- Arrest pin of a tool balancer. It feels the main spring and stops the drum if that spring breaks.
- It slides radially in the turning spring case. Radii from the drum's axis:
 - spring case's inner wall: 67.5 mm. Broken or slack coils spread to it and must push the pin out by 4 mm;
 - inner guide: 6.2 mm hole, 67.3 to 68.5, with a wider chamber outside it;
 - hollow screw closing the chamber: 9 mm mouth from 71.5 to 73.7, then 8 mm for a coil spring, then a 6 mm hole from 77.5 to 79.
- The coil spring, 6.4 mm inside, pushes the pin inward with about 5 N.
- Four fixed stops reach in to 80.65 mm. Clear them by at least 1 mm when in; overlap by at least 2.5 mm when out.
- Blow on the tip: 88 N × 0.116 m = 10 J, sideways.
- Greasy, enclosed; 20,000 a year.

One moving piece both senses and catches, so there is no linkage to stick. Its nose stands 4.2 mm inside the spring case's wall. Coils that spread to the wall push it out until it is level with its guide.

The other end then moves from radius 79.2 to 83.2 mm. It clears the stops by 1.45 mm when in and overlaps them by 2.55 mm when out.

A collar, 8.8 mm across and 1.2 mm thick, does three jobs. It rests on the inner guide and sets the drawn-in position. It carries the coil spring. Pushed out, it meets the step in the screw's mouth after 4 mm. There it has 0.1 mm of play all round. The nose, still in its guide, has 0.15 mm but sits farther in, so it touches before the collar does and steadies the inner end while the stop strikes the tip.

The stem is 5.9 mm across, free in the 6 mm hole and inside the spring. The pin is cold headed from 23MnB4 with its collar, which avoids turning it down from thicker bar, then hardened for the blow and blackened.

CAD program (CadQuery, mm):

```python
"""Safety pin. Z points outward from the drum's axis; z = 0 is the collar's inner face, at radius 68.5 mm when the pin is in."""

import cadquery as cq

CUP_R = 67.5
CUP_T = 1
PIN_STEM_D, PIN_PLAY = 6, 0.1
SAFETY_SEAT_R, SAFETY_TIP_R = CUP_R + CUP_T, 79.2
SAFETY_NOSE_L, SAFETY_COLLAR_D, SAFETY_COLLAR = 5.2, 8.8, 1.2

STEM_R = (PIN_STEM_D - PIN_PLAY) / 2
SAFETY_PIN = [(0, -SAFETY_NOSE_L), (STEM_R, -SAFETY_NOSE_L), (STEM_R, 0), (SAFETY_COLLAR_D / 2, 0), (SAFETY_COLLAR_D / 2, SAFETY_COLLAR),
              (STEM_R, SAFETY_COLLAR), (STEM_R, SAFETY_TIP_R - SAFETY_SEAT_R), (0, SAFETY_TIP_R - SAFETY_SEAT_R)]

body = (
    cq.Workplane("XZ")
    .polyline(SAFETY_PIN)
    .close()
    .revolve(360, (0, 0), (0, 1))
)

# Both ends of the stem
body = body.faces("<Z or >Z").edges().fillet(0.3)

# Root of the stem on the collar
body = (
    body.edges("%CIRCLE")
    .filter(lambda e: abs(e.Center().z - SAFETY_COLLAR) < 1e-3 and abs(e.radius() - STEM_R) < 1e-3)
    .fillet(0.2)
)

result = body
```
